A rice machine needs a wall between its washed zone in front and its gears behind. The same piece carries the machine's weight to the handle. Datum: turntable axis and bench; y runs back; mm.

- Front face at y 87, flat, with a removable plate against it.
- Six shafts at (x, z) ±25.5, 117; ±34, 166; ±50, 212. Their 14 mm seals are pushed in from the front, through the wall, into a bearing plate that the studs clamp to its back; sealant closes the gap round each.
- M5 studs at (-65, 138), (65, 143), (±65, 178). M12 sensor at (-61, 65).
- A 12 mm round bearing end at (0, 16.5) is already in place when the wall is lowered.
- Floor at z 6.2, with M4 screws from below at x ±42, y 75.
- Handle pivots at y 132, z 243, bearing on faces at x ±75: M6 screw and a key 10 x 3. Each pulls up with 103 N, 14.6 outside the wall.
- Side walls at x ±81.
- The washed zone ends below at a deck, z 23, and above at a guard that rises to the back at 45° from z 242; both are sealed to the wall.
- Vinegar, steam, sticky rice; 300 a year.

One bent sheet can be both wall and lifting frame. I take 304, 1.2 thick, laser-cut and bent to a U, with a baked PTFE coat against sticking rice.

The side flanges are 14 wide and grow into ears at the pivots. In its own plane an ear's arm is lightly loaded: 103 N × 31 mm on a 42 deep section is about 9 MPa. The load's offset twists it more. Ears 24 deep, 12 to either side of the pivot, would see 3 × 1,500 N mm / (24 × 1.2²) = 130 MPa, just above the least yield of soft 304 in shear, about 120, and could take a set. So their top edge stands 18 above the pivot, at z 261. That makes them 30 deep, and the twist is 3 × 1,500 N mm / (30 × 1.2²) = 104 MPa. The edge's front corner lies 18 ahead of the pivot too; at 12 the arm's slope would be only 27 across. It stays about 6 clear of the guard. The ears must still be proof-loaded.

Each ear has a 6.6 hole with a slot of 10.6 x 3.3 for the key, and room for a weld nut behind.

The shaft holes are 16, so a 14 seal passes freely. A 12.8 slot, open at the lower edge, lets the wall come down over the bearing end. Two tabs, 28 wide, are bent forward onto the floor and take clinch nuts. The tabs reach to y 67.2, so that the middles of the nuts' holes lie 7.8 from the front edge. M4 clinch nuts need about 7; with tabs 2 shorter they would have 5.8, the edge would bulge and they would hold less.

The model, in CadQuery:

```python
"""Bulkhead. The wall between rice and drive; its side flanges carry the handle."""

import math
import cadquery as cq

HALF_W = 85
FOOT_H = 5
PIVOT_Y, PIVOT_Z = 132, 243
PIVOT_D = 10
PIVOT_KEY_W = 3
PIVOT_KEY_PLAY = 0.3
BACK_PLATE_Y = 79
BACK_PLATE_T = 8
SHEET, BEND_R = 1.2, 1.2
FLOOR_Z = FOOT_H + SHEET
BULKHEAD_Y = BACK_PLATE_Y + BACK_PLATE_T
BULKHEAD_X, BULKHEAD_TOP, FLANGE_W, EAR_R = 75, 241, 14, 12
EAR_TOP = 18  # the ears' upper front corner lies so far above and ahead of the pivot; 30 deep, they bear the handle's twist
TAB_X, TAB_W, TAB_Y, TAB_L = 42, 28, 75, 21  # leaves 7.8 from the clinch nuts' middles to the edge
SPACERS_AT = [(-65, 138), (65, 143), (-65, 178), (65, 178)]
M5_HOLE = 5.5
CLINCH_HOLE = 5.4
WELD_NUT_HOLE = 6.6
FORM_GEAR = 51
LOWER_GEAR = 68
UPPER_GEAR = 52
LOWER_CLUTCH = 34
UPPER_CLUTCH = 24
SEAL_PASS = 16


def mesh(a, b):
    """Centre distance of two gears."""
    return (a + b) / 2


FORM_Z, LOWER_Z, TRANSFER_Z = 117, 166, 16.5
FORM_AT = [(s * FORM_GEAR / 2, FORM_Z) for s in (-1, 1)]
LOWER_AT = [(s * LOWER_GEAR / 2, LOWER_Z) for s in (-1, 1)]
UPPER_Z = LOWER_Z + math.sqrt(mesh(LOWER_GEAR, LOWER_CLUTCH) ** 2 - ((LOWER_GEAR - UPPER_CLUTCH) / 2) ** 2)
UPPER_AT = [(s * (UPPER_CLUTCH / 2 + mesh(UPPER_GEAR, UPPER_CLUTCH)), UPPER_Z) for s in (-1, 1)]
ROLLERS_AT = FORM_AT + LOWER_AT + UPPER_AT
TAIL_PASS = 12.8
SENSOR_AT = (-61, 65)
SENSOR_D = 12


def rounded(corners, width):
    """A prism along x, centred on x = 0, over a polygon of (y, z) or (y, z, radius) corners."""
    prism = cq.Workplane("YZ", origin=(-width / 2, 0, 0)).polyline([c[:2] for c in corners]).close().extrude(width)
    for y, z, radius in (c for c in corners if len(c) == 3):
        prism = prism.edges("|X").edges(cq.selectors.NearestToPointSelector((0, y, z))).fillet(radius)
    return prism


def pivot_hole():
    """The hole through the ears of the bulkhead, with the slot for the pivot's key."""
    plane = cq.Workplane("YZ", origin=(-HALF_W, PIVOT_Y, PIVOT_Z))
    key = (
        plane.rect(PIVOT_D + 2 * PIVOT_KEY_PLAY, PIVOT_KEY_W + PIVOT_KEY_PLAY)
        .extrude(2 * HALF_W)
        .edges("|X")
        .fillet(0.4)
    )
    return plane.circle(WELD_NUT_HOLE / 2).extrude(2 * HALF_W, combine=False).union(key)


def channel(half, depth, height, t, r):
    """A bent U section, open toward +y, with its outside on y = 0."""
    centered = (True, False, False)
    outside = cq.Workplane().box(2 * half, depth, height, centered=centered).edges("|Z and <Y").fillet(r + t)
    inside = cq.Workplane().box(2 * (half - t), depth, height, centered=centered).edges("|Z and <Y").fillet(r)
    return outside.cut(inside.translate((0, t, 0)))


TAB_SCREWS = [(s * TAB_X, TAB_Y) for s in (-1, 1)]
WEB_FOOT = FLOOR_Z + SHEET + BEND_R + 1.5
WEB_HOLES = [(at, SEAL_PASS) for at in ROLLERS_AT] + [(at, M5_HOLE) for at in SPACERS_AT] + [(SENSOR_AT, SENSOR_D + 0.3)]
FLANGE_CORNERS = [(BULKHEAD_Y + FLANGE_W, WEB_FOOT, 3), (BULKHEAD_Y + FLANGE_W, PIVOT_Z - 38, 10), (PIVOT_Y - 6, PIVOT_Z - EAR_R, 6), (PIVOT_Y + EAR_R, PIVOT_Z - EAR_R, 8),
                  (PIVOT_Y + EAR_R, PIVOT_Z + EAR_TOP, 8), (PIVOT_Y - EAR_TOP, PIVOT_Z + EAR_TOP, 10), (BULKHEAD_Y + 8, BULKHEAD_TOP, 4)]  # (y, z)

wall = channel(BULKHEAD_X, 70, PIVOT_Z + EAR_R, SHEET, BEND_R).translate((0, BULKHEAD_Y, WEB_FOOT))
wall = wall.intersect(rounded([(BULKHEAD_Y - 1, WEB_FOOT), *FLANGE_CORNERS, (BULKHEAD_Y - 1, BULKHEAD_TOP)], 2 * HALF_W))

y, z = BULKHEAD_Y + SHEET, FLOOR_Z + SHEET
tab = rounded([(y, WEB_FOOT), (y, FLOOR_Z, BEND_R + SHEET), (y - TAB_L, FLOOR_Z), (y - TAB_L, z), (BULKHEAD_Y, z, BEND_R), (BULKHEAD_Y, WEB_FOOT)], TAB_W)
for x, _ in TAB_SCREWS:
    wall = wall.union(tab.translate((x, 0, 0)))
wall = wall.cut(cq.Workplane(origin=(0, 0, FLOOR_Z)).pushPoints(TAB_SCREWS).circle(CLINCH_HOLE / 2).extrude(SHEET))

web_holes = cq.Workplane("XZ", origin=(0, y, 0))
for at, d in WEB_HOLES:
    web_holes = web_holes.moveTo(*at).circle(d / 2)
web_holes = web_holes.moveTo(0, TRANSFER_Z - 5).slot2D(10 + TAIL_PASS, TAIL_PASS, 90).extrude(SHEET)

result = wall.cut(web_holes).cut(pivot_hole())
```
